A lit drum glows under the lowest tray of a display stand. This part holds the drum's upper edge and lets light through to the translucent tray.
- Drum: acrylic, 402 mm outside, 3 mm wall. Its top edge stands 2.7 mm above the hub's top face, and a 3 × 2 mm foam strip on it takes up tolerance.
- Hub below, tray above: both flat and 6 mm apart, joined by four M5 screws on a 100 mm circle. The first lies in line with a face of the column.
- Column: 44.45 mm square, through the middle.
- The tray above is 444 mm across and hides the part.
- The tray puts 7 kg of goods, and a 150 N lean on its edge, through the middle.
- Indoors; 200 a year.

Two jobs lie far apart: a clamped centre and a rim at 200 mm radius. Four spokes, 14 mm wide, join them and leave about 93% of the space between open for light. They run out from the four screws. The centre is a solid disc of 62 mm radius, so the tray's load passes straight through it in compression and the spokes carry almost nothing.

The rim's groove is 4 mm wide for the 3 mm wall and 4 mm deep. The drum enters by 2.7 mm, and the foam is squeezed from 2 to 1.3 mm in the rest, which stops rattling. A 1 mm chamfer leads the edge in all round.

A flat 6 mm ABS sheet gives the spacing directly, and a router cuts groove and outline without a mould. The corners at the spokes have 5 mm radii. The square hole leaves 0.75 mm round the column.

CAD program (OpenSCAD, mm):

```openscad
/*
Upper drum ring, drawn upside down: z = 0 is the face under the tray, and the drum's groove opens upward.
*/

$fn = 96;
RING_FN = 360;  // for the large radii
eps = 0.01;

RING_T = 6;
COLUMN_W = 44.45;
DRUM_R = 201;
DRUM_T = 3;
GROOVE_W = 4;
GROOVE_DEPTH = 4;
GROOVE_LEAD = 1;
RING_IN = 184;
UPPER_RING_R = 206;
// of the upper ring
RING_HUB_R = 62;
RING_SPOKE = 14;
RING_CORNER = 5;
HUB_PCD = 100;
TRAY_HOLE = 6.5;
TRAY_PLAY = 1.5;


// Four spokes centre the ring on the lowest hub, and the light passes between them.
module upper_ring_openings() {
    offset(r = RING_CORNER) offset(delta = -RING_CORNER)
        difference() {
            circle(RING_IN, $fn = RING_FN);
            circle(RING_HUB_R, $fn = RING_FN);
            for (turn = [0, 90])
                rotate(turn) square([2 * RING_IN, RING_SPOKE], center = true);
        }
    tray_openings();
}

module tray_openings() {
    corner = 2.8;
    offset(r = corner)
        square(COLUMN_W + TRAY_PLAY - 2 * corner, center = true);
    for (turn = [0:90:270])
        rotate(turn) translate([HUB_PCD / 2, 0]) circle(d = TRAY_HOLE);
}

// The drum's groove, with a lead-in chamfer on both rims.
module groove() {
    r_in = DRUM_R - DRUM_T / 2 - GROOVE_W / 2;
    r_out = DRUM_R - DRUM_T / 2 + GROOVE_W / 2;
    rotate_extrude($fn = RING_FN)
        polygon([
            [r_in, RING_T - GROOVE_DEPTH],
            [r_out, RING_T - GROOVE_DEPTH],
            [r_out, RING_T - GROOVE_LEAD],
            [r_out + GROOVE_LEAD + eps, RING_T + eps],
            [r_in - GROOVE_LEAD - eps, RING_T + eps],
            [r_in, RING_T - GROOVE_LEAD]
        ]);
}

difference() {
    cylinder(r = UPPER_RING_R, h = RING_T, $fn = RING_FN);
    groove();
    translate([0, 0, -eps])
        linear_extrude(RING_T + 2 * eps) upper_ring_openings();
}
```
